- Pipe connection of a food pump: joins the pump case to a 2 inch clamp line.
- Datum: the pump's middle plane, measured outward along the port.
- At 70 mm the case ends in a round stub, 50.8 mm outside and 47.5 mm inside, in 316L. The joint must be permanent and smooth inside.
- The pipe's flange may meet it no farther out than 110 mm.
- Clamp end to ISO 2852: 64 mm flange, 2.85 mm thick at its rim, back sloping 20°, half-round seal groove of 1.5 mm radius on a 56.5 mm circle.
- The clamp has to close round the flange with the case behind it.
- 8 bar; milk, syrup and 80 °C caustic.
- Each pump has two, so 600 a year.

A permanent, smooth joint to a 316L stub means a butt weld, polished flush, so the ferrule is 316L too. Its tube end repeats the stub, 50.8 by 47.5 mm. Equal walls of 1.65 mm melt evenly and leave no step for product to sit in. At 8 bar that wall sees 0.8 × 47.5 / (2 × 1.65) = 12 MPa.

I make it 28 mm long, which puts the clamp face at 98 mm, well inside the limit. Behind the flange's sloping back, 22.7 mm of straight tube remains, room for the torch and later for the clamp.

The flange and its groove follow the standard. All of it is round, so it is turned from heavy-walled tube, which wastes less than solid bar.

The model, in FreeCAD:

```python
"""Ferrule. z = 0 is its tube end, 70 mm out from the pump's middle plane; z runs outward along the port."""

import math
import FreeCAD as App
import Part
from FreeCAD import Vector

PORT_FACE = 98
STUB_FACE = 70
TUBE_D, PORT_D, CLAMP_D, CLAMP_T, CLAMP_TAPER, BEAD_PCD, BEAD_R = 50.8, 47.5, 64, 2.85, 20, 56.5, 1.5  # ISO 2852 clamp face on 2 inch BS 4825 tube
FERRULE_L, CLAMP_BACK = PORT_FACE - STUB_FACE, CLAMP_T + (CLAMP_D - TUBE_D) / 2 * math.tan(math.radians(CLAMP_TAPER))
FERRULE_OUTSIDE = [(TUBE_D, 0), (TUBE_D, FERRULE_L - CLAMP_BACK), (CLAMP_D, FERRULE_L - CLAMP_T), (CLAMP_D, FERRULE_L)]


def turned(*points):
    """A half section of (diameter, z) points, revolved about z."""
    profile = [Vector(d / 2, 0, z) for d, z in points]
    face = Part.Face(Part.makePolygon(profile + profile[:1]))
    return face.revolve(Vector(0, 0, 0), Vector(0, 0, 1), 360)


ferrule = turned((PORT_D, 0), *FERRULE_OUTSIDE, (PORT_D, FERRULE_L))
ferrule = ferrule.cut(Part.makeTorus(BEAD_PCD / 2, BEAD_R, Vector(0, 0, FERRULE_L)))

result = ferrule
Part.show(result)
```
